- Two of these, inner faces 10 mm apart, space the front and rear windows of a photometer cell. The distance between the windows is the light path: 10.00 mm within 0.01 mm.
- The windows bear on its two upright edges and reach 1.25 mm outward from its inner face.
- Datums are the inner face and the foot. The foot stands on a flat base; the common rim is 43.75 mm higher and carries a loose lid.
- A holder wall may stand 1.32 mm outside the inner face.
- Measured across the cell, the windows must be parallel within 0.2 mrad.
- Fluorescent light leaves through this wall.
- Finger load: 5 N over 10 mm of height.
- Joints must hold water at 5 to 80 °C, ethanol at 5 to 70 °C, and acetone at up to 50 °C, with nothing leaching. The glass neighbours expand by 3.3 µm per metre and kelvin.
- Pipette tips may knock the inner top edge.
- Quantity: 40,000 a year.

The width matters most here, because any error in it goes straight into the reading. The plate is therefore a plain rectangle, 10.00 mm wide, with square, sharp long edges that the windows touch directly. Many plates are clamped in a block and their edges lapped and polished together, as only polished edges can be wrung to the windows and fused. Two neighbours from the block differ by at most 0.001 mm, which over 11.25 mm between centres keeps the windows parallel within 0.1 mrad.

Borosilicate glass 3.3 matches the expansion of the other plates, resists the solvents and fuses without glue. Both broad faces are polished, since fluorescence passes through them.

The plate is diced from sheet and finished 1.25 mm thick, flush with the ends of the windows. The upright edges have no bevel, as they lie inside the seams. Only the top is relieved: a 0.3 mm bevel outside and a lead-in 0.5 mm wide inside, against chips, with 0.45 mm of flat rim between them for the lid.

The model, in build123d:

```python
"""Side wall. Its width spaces the windows and is the light path.

The origin is the middle of the cell's underside: the inner face lies at y = -5, the foot at z = 1.25.
"""

from math import radians, tan
from build123d import *

PATH = 10.0  # light path; across it, the gauge core of the fusing fixture sets the same size
WALL = 1.25  # windows, side walls and base
WIDTH = PATH + 2 * WALL
HEIGHT = 45.0
WALL_HEIGHT = HEIGHT - WALL  # the walls stand on the base
BEVEL = 0.3  # on the cell's twelve outer edges, against chipping
MOUTH_LEAD, MOUTH_SLOPE = 0.5, 30  # lead-in: its width, and its angle to the rim
MOUTH_CORNER = 1.5  # tip radius of the diamond cone that grinds it, so it runs out short of the seams
MOUTH_DEPTH = MOUTH_LEAD * tan(radians(MOUTH_SLOPE))


def ground_outside():
    """What the wheels leave of the fused cell: flush sides, bevelled edges and the mouth's lead-in."""
    with BuildPart() as cell:
        Box(WIDTH, WIDTH, HEIGHT)
        for plane, length in ((Plane.XY, WIDTH), (Plane.XZ, HEIGHT), (Plane.YZ, HEIGHT)):
            with BuildSketch(plane) as outline:
                Rectangle(WIDTH, length)
                chamfer(outline.vertices(), BEVEL)
            extrude(amount=HEIGHT, both=True, mode=Mode.INTERSECT)
        with BuildSketch(Plane.XY.offset(HEIGHT / 2)):
            RectangleRounded(PATH, PATH, MOUTH_CORNER)
        extrude(amount=-WALL, mode=Mode.SUBTRACT)
        rim = cell.faces().sort_by(Axis.Z)[-1]
        chamfer(rim.inner_wires()[0].edges(), MOUTH_LEAD, MOUTH_DEPTH, reference=rim)
    return Pos(Z=HEIGHT / 2) * cell.part


width = PATH

with BuildPart() as plate:
    with BuildSketch(Plane.XZ.offset(PATH / 2)), Locations((0, WALL)):
        Rectangle(width, WALL_HEIGHT, align=(Align.CENTER, Align.MIN))
    extrude(amount=WALL)
    add(ground_outside(), mode=Mode.INTERSECT)

result = plate.part
```
